- Holds the load deck of a quadcopter 30 mm above the electronics deck.
- Lower end: 4 mm plate, 3.2 mm hole, M3 × 10 button screw from below.
- Upper end: 2 mm plate, 3.2 mm hole, M3 × 8 button screw from above. Both heads are 5.7 mm across.
- On two of the six, a rubber mount slides over the post. Its sleeves are 10 mm outside and are moulded 0.3 mm under the post's diameter; they need at least 1.5 mm of wall.
- Worst load: the full 160 N of battery and payload pressing on one post.
- Used outdoors; 12,000 a year.

Each screw reaches 6 mm into the post: 10 less 4 below, 8 less 2 above. Both ends are therefore threaded 8.5 mm deep and drilled to 11 mm, so neither screw bottoms and the tap has room to run out. About 6.5 mm stays solid in the middle.

A 6 mm round gives the plate a 5.4 mm seat inside the chamfer, nearly as wide as the screw head on its other side, and leaves 1.5 mm of wall round the thread. In compression, 160 N on the 21 mm² threaded section is under 8 MPa, so 6061-T6 is plenty. The rubber sleeves keep about 2 mm of wall.

A plain cylinder needs only cutting to length, tapping and a 0.3 mm chamfer at each end, which suits 12,000 a year from bright bar. It is anodised against weather.

CAD program (build123d, mm):

```python
"""Standoff."""

from build123d import *

STANDOFF_L = 30
STANDOFF_D = 6
STANDOFF_THREAD, STANDOFF_DRILLED, EDGE_BREAK = 8.5, 11, 0.3
UP = (Align.CENTER, Align.CENTER, Align.MIN)


def section(points):
    """Half the section of a round piece, as (radius, height)."""
    with BuildSketch(Plane.XZ) as sketch:
        with BuildLine():
            Polyline(*points, close=True)
        make_face()
    return sketch.sketch


def tapped_ends(length):
    """The M3 hole in each end of a standoff."""
    hole = [(0, 0), (1.5, 0), (1.5, STANDOFF_THREAD), (1.25, STANDOFF_THREAD), (1.25, STANDOFF_DRILLED), (0, STANDOFF_DRILLED + 0.75)]
    return [section(hole), section([(r, length - z) for r, z in hole])]


with BuildPart() as post:
    Cylinder(STANDOFF_D / 2, STANDOFF_L, align=UP)
    chamfer(post.edges().filter_by(GeomType.CIRCLE), EDGE_BREAK)
    for hole in tapped_ends(STANDOFF_L):
        revolve(hole, Axis.Z, mode=Mode.SUBTRACT)

result = post.part
```
